When a rail-hung robot parks, a fixed spring leaf must slide onto a contact on its trolley and pass the charging current. Design that contact; 100 are needed a year.

Measured from the first fixing screw, along the travel, and from the face of the plastic block that carries it:

1. Two M4 threads in the block, at 0 and 14 mm. The supply wire joins beyond the second.
2. The leaf comes from the other side. Its nose stands 67 mm from the first screw when parked. Contact must hold from 15 mm before that point to 35 mm past it, towards the screws.
3. The leaf is 20 mm wide. Its nose stands free 8 mm above the block and yields at 0.6 N/mm. About 5 N is wanted.
4. The block ends 114 mm from the first screw.
5. Current 5 A at 24 V, in damp air with ammonia.

Five newtons at 0.6 N/mm means pushing the leaf back about 8 mm, so the contact face must stand 16 mm above the block. A solid copper block of that height would waste metal. I bend a strip 16 mm wide and 2 mm thick instead, laser-cut from copper sheet and tinned against the barn air.

The raised flat runs from about 25 to 83 mm from the first screw. The leaf needs 32 to 82 mm, so it stays on the flat over the whole parking range.

Beyond the flat a ramp falls at 29 degrees and ends 0.5 mm above the block, well below the leaf's free nose. The leaf therefore rides up and can't catch an edge. Pressed down, the ramp's end rests on the block and supports the flat.

The other end lies flat under both screws, in 4.5 mm holes. A section of 32 mm² is ample for 5 A.

CAD program (FreeCAD, mm):

```python
"""Charging contact."""

import math
import FreeCAD as App
import Part
from FreeCAD import Vector

CLEAR = {3: 3.4, 4: 4.5, 5: 5.5, 6: 6.6, 8: 9, 10: 11, 16: 17}
BEND_R = 2
SHOE_SCREWS, SHOE_T, SHOE_TIP, SHOE_TAIL, SHOE_FLAT, SHOE_RISE = (12, 26), 2, -96, 34, (-72, -12), 14
SHOE_WIDTH = 16


def fillet_polyline(points, radii):
    """Edges of an open polyline, with an arc of the given radius at each inner corner."""
    edges = []
    start = points[0]
    for before, corner, after, r in zip(points, points[1:], points[2:], radii):
        d1 = (corner - before).normalize()
        d2 = (after - corner).normalize()
        half = d1.getAngle(d2) / 2
        setback = r * math.tan(half)
        arc_start = corner - d1 * setback
        arc_end = corner + d2 * setback
        arc_mid = corner + (d2 - d1).normalize() * (r / math.cos(half) - r)
        edges.append(Part.LineSegment(start, arc_start).toShape())
        edges.append(Part.Arc(arc_start, arc_mid, arc_end).toShape())
        start = arc_end
    edges.append(Part.LineSegment(start, points[-1]).toShape())
    return edges


def bent_section(points, t, r=BEND_R):
    """A bent sheet seen along its bends: points follow one skin to its sharp corners, and the metal lies on their left."""
    points = [Vector(x, 0, z) for x, z in points]
    lefts = [Vector(a.z - b.z, 0, b.x - a.x).normalize() for a, b in zip(points, points[1:])]
    mitres = [lefts[0], *[(a + b) * (1 / (1 + a.dot(b))) for a, b in zip(lefts, lefts[1:])], lefts[-1]]
    other = [p + m * t for p, m in zip(points, mitres)]
    outside = [a.cross(b).y < 0 for a, b in zip(lefts, lefts[1:])]
    edges = fillet_polyline(points, [r + t * o for o in outside])
    edges.append(Part.LineSegment(points[-1], other[-1]).toShape())
    edges += fillet_polyline(other[::-1], [r + t * (not o) for o in outside][::-1])
    edges.append(Part.LineSegment(other[0], points[0]).toShape())
    return Part.Face(Part.Wire(edges))


def make_charging_contact():
    """A shoe whose ramp ends on the block; when the robot parks, the fixed leaf rides up onto it.
    The first screw is at x = 12, the second at x = 26, and the leaf comes from the -x side; the block's face is z = 0."""
    section = bent_section([(SHOE_TIP, 0.5), *[(x, SHOE_RISE) for x in SHOE_FLAT], (2, 0), (SHOE_TAIL, 0)], SHOE_T)
    section.translate(Vector(0, -SHOE_WIDTH / 2, 0))
    shoe = section.extrude(Vector(0, SHOE_WIDTH, 0))
    for x in SHOE_SCREWS:
        shoe = shoe.cut(Part.makeCylinder(CLEAR[4] / 2, 3 * SHOE_T, Vector(x, 0, -SHOE_T)))
    return shoe


result = make_charging_contact()
Part.show(result)
```
